A welding torch lies in a half-round seat on a robot. What's missing is the lid that holds it down and comes off for a torch change.

Datum: the torch's axis, at the seat's rear face.
- Torch: 30 mm cylinder with a plastic skin. A 36 mm shoulder touches the seat's rear face.
- Seat: 56 wide, 30 long, its top 0.5 below the axis. Two M5 threads, 12 deep, halfway along and 21.5 either side of the axis.

A key in the seat already stops the torch from turning, so the lid only has to press evenly, without cracking the skin. It sits in spatter, close to other robots' cables. 100 a year.

An even grip means a bore of the torch's own 30 mm and the seat's full 30 mm length. The lid starts 0.5 mm above the axis. With the seat's 0.5 mm that leaves a 1 mm gap, so the screws always pull on the torch and never on the joint. Nothing but their torque then spares the skin, so they get 2 Nm: about 2 kN each, or 4.4 MPa over 30 x 30 mm. A class 12.9 screw's full 10 Nm would press five times as hard. Screws pulled so lightly can work loose on a moving robot, so they also get thread locker, fresh at each torch change.

It is milled from 6061-T6 plate, tumbled and anodised, which suits a small block in this number. The width matches the seat at 56 mm. The screw holes, 5.5 mm, then have 3.75 mm of metal toward the bore and the same toward the outside. Beside the heads, whose sinks are 10 mm wide, the outer wall is only 1.5 mm, but it carries no load.

The top lies 24 mm above the axis, which leaves 9 mm over the torch. I sink the M5 heads with 14 mm of metal beneath them, so 25 mm screws enter the threads by about 10 mm and don't reach the bottom. Sunk heads and long top edges rounded by 2 mm let a cable slide across the lid. Square edges on the front and rear faces would stand 9 mm above the torch in front and 6 mm above its shoulder behind, where a cable can catch. Rounding them by 2 mm would leave most of that step. So they are milled to slopes of 45 degrees, 7 mm high in front and 6 mm behind. That leaves 2 mm of upright face above the torch and none above the shoulder, keeps 3 mm of metal or more beside the sinks, and doesn't shorten the bore.

CAD program (FreeCAD, mm):

```python
"""Clamp cap. The torch's axis runs along x at z = 115, and the seat's rear face lies at x = 280; z points up."""

import FreeCAD as App
import Part
from FreeCAD import Vector

CLEARANCE = {3: 3.4, 4: 4.5, 5: 5.5, 6: 6.6, 8: 9, 10: 11, 12: 13.5, 16: 17.5}
COUNTERBORE = {3: 6.5, 4: 8, 5: 10, 6: 11, 8: 15, 10: 18, 16: 26}
TORCH_Z = 115
TORCH_D = 30
CLAMP_X = 280
CLAMP_T = 30
CLAMP_W = 56
CLAMP_CAP = 24
CLAMP_GAP = 1
CLAMP_SLOPES = (6, 7)  # heights behind and in front, at 45 degrees, so that no cable catches


def holes(points, way, d, depth):
    """Holes whose mouths lie at the points and look the given way."""
    return [Part.makeCylinder(d / 2, depth, p, way * -1) for p in points]


def counterbored(points, way, m, depth, grip):
    """Holes for socket screws whose heads bear a grip above the far face."""
    return holes(points, way, CLEARANCE[m], depth) + holes(points, way, COUNTERBORE[m], depth - grip)


CLAMP_SCREW_Y = (TORCH_D + CLAMP_W) / 4

low, half = TORCH_Z + CLAMP_GAP / 2, CLAMP_W / 2
top = TORCH_Z + CLAMP_CAP

part = Part.makeBox(CLAMP_T, CLAMP_W, top - low, Vector(CLAMP_X, -half, low))
part = part.makeFillet(2, [e for e in part.Edges if e.BoundBox.ZMin > top - 0.01 and e.BoundBox.XLength > 1])

for x, way, slope in zip((CLAMP_X, CLAMP_X + CLAMP_T), (1, -1), CLAMP_SLOPES):
    corners = [
        Vector(x - way, -half - 1, top - slope - 1),
        Vector(x + way * (slope + 1), -half - 1, top + 1),
        Vector(x - way, -half - 1, top + 1),
    ]
    wedge = Part.Face(Part.makePolygon(corners + corners[:1])).extrude(Vector(0, CLAMP_W + 2, 0))
    part = part.cut(wedge)

part = part.cut(Part.makeCylinder(TORCH_D / 2, CLAMP_T, Vector(CLAMP_X + CLAMP_T, 0, TORCH_Z), Vector(-1, 0, 0)))

screws = [Vector(CLAMP_X + CLAMP_T / 2, y, top) for y in (-CLAMP_SCREW_Y, CLAMP_SCREW_Y)]
for hole in counterbored(screws, Vector(0, 0, 1), 5, top - low, 14):
    part = part.cut(hole)

result = part.removeSplitter()
Part.show(result)
```
